Upright rail on a 2.28 mm steel partition in the 10 kV room of a kiosk. Two pairs are used, each with a left and a right rail. Heights are from the ground, distances from the partition's face.

- One pair carries three cross beams, 76.2 mm high, at 1100, 1680 and 2260 mm. The beams' rear edges stand 76.2 mm off the partition and end on the rails.
- The other pair carries a switch by its two side plates, which lie flat against the rails' outer sides, one of them over a 3 mm shim. Each has three M10 bolts, at 1350, 1680 and 2010 mm, 51.3 mm off the partition.
- Load: up to 195 kg of gear over the four rails, centred at most 244 mm off the partition.
- A roof frame begins at 2333 mm.
- Dry, ventilated room in an outdoor cabin.
- 480 a year; a single part number for all four positions is wanted.

Each rail has to hold gear 76.2 mm off a thin wall, and offer a flat side to the switch. An angle, 76.2 × 38.1 × 5 mm, does both. Its short leg lies on the partition and spreads the load there. Its long leg stands out, and the beams are welded to its edge.

I saw it from S235, 1280 mm long, to run from 1040 to 2320 mm. The outermost beams reach from 1062 to 2298 mm, so 22 mm is left at each end, and 13 mm under the roof frame.

Three 11 mm holes in the long leg take the switch's M10 bolts. They lie 330 mm apart, evenly about the middle, so a rail turned end for end becomes the opposite hand. The pair under the beams leaves its holes empty, which costs less than a second part.

The share of one rail is about 480 N, carried edgewise by a leg 1280 mm tall. Stand-off and bolt room set the section, not stress.

CAD program (build123d, mm):

```python
"""Wall rail."""

from build123d import *

CHANNEL = (76.2, 38.1, 5)
CLEAR = {4: 4.5, 5: 5.5, 6: 6.6, 8: 9, 10: 11, 12: 13.5, 16: 17.5, 20: 21}  # clearance holes
LENGTH = 3000
WALL_RAIL, WALL_RAIL_SPAN = (76.2, 38.1, 5), (1040, 2320)
POST_H = 130
WALL_BUSHING_OUT = WALL_RAIL[0] + CHANNEL[1] + POST_H
CHEEK_BOLT_D, CHEEK_BOLT_Z = -193, (1350, 1680, 2010)


def outline(corners, plane=Plane.XY):
    """A closed outline through corners (u, v), (u, v, radius) or (u, v, -chamfer)."""
    with BuildSketch(plane) as sketch:
        Polygon(*[c[:2] for c in corners], align=None)
        for u, v, size in (c for c in corners if len(c) > 2):
            (fillet if size > 0 else chamfer)(sketch.vertices().sort_by_distance((u, v, 0))[0], abs(size))
    return sketch.sketch


def pattern(sketch, spots, plane):
    return Sketch([plane.location * Pos(*spot) * sketch.face() for spot in spots])


def circles(d, spots=((0, 0),), plane=Plane.XY):
    with BuildSketch() as sketch:
        Circle(d / 2)
    return pattern(sketch.sketch, spots, plane)


def angle_section(w, h, wall):
    return outline([(0, 0), (w, 0), (w, wall), (wall, wall), (wall, h), (0, h)], Plane.YZ)


def pierce(*sketches, depth=2 * LENGTH):
    """Cuts the sketches through the piece that is being built, or to a depth each side of their planes."""
    for sketch in sketches:
        extrude(Pos(sketch.faces()[0].normal_at() * -depth) * sketch, 2 * depth, mode=Mode.SUBTRACT)


def sawn(section, length, *holes):
    """A length of stock along X, about its middle, with its drilled holes."""
    with BuildPart() as bar:
        extrude(section, length / 2, both=True)
        pierce(*holes)
    return bar.part


result = sawn(angle_section(*WALL_RAIL), WALL_RAIL_SPAN[1] - WALL_RAIL_SPAN[0], circles(CLEAR[10], [(z - sum(WALL_RAIL_SPAN) / 2, WALL_BUSHING_OUT + CHEEK_BOLT_D) for z in CHEEK_BOLT_Z]))
```
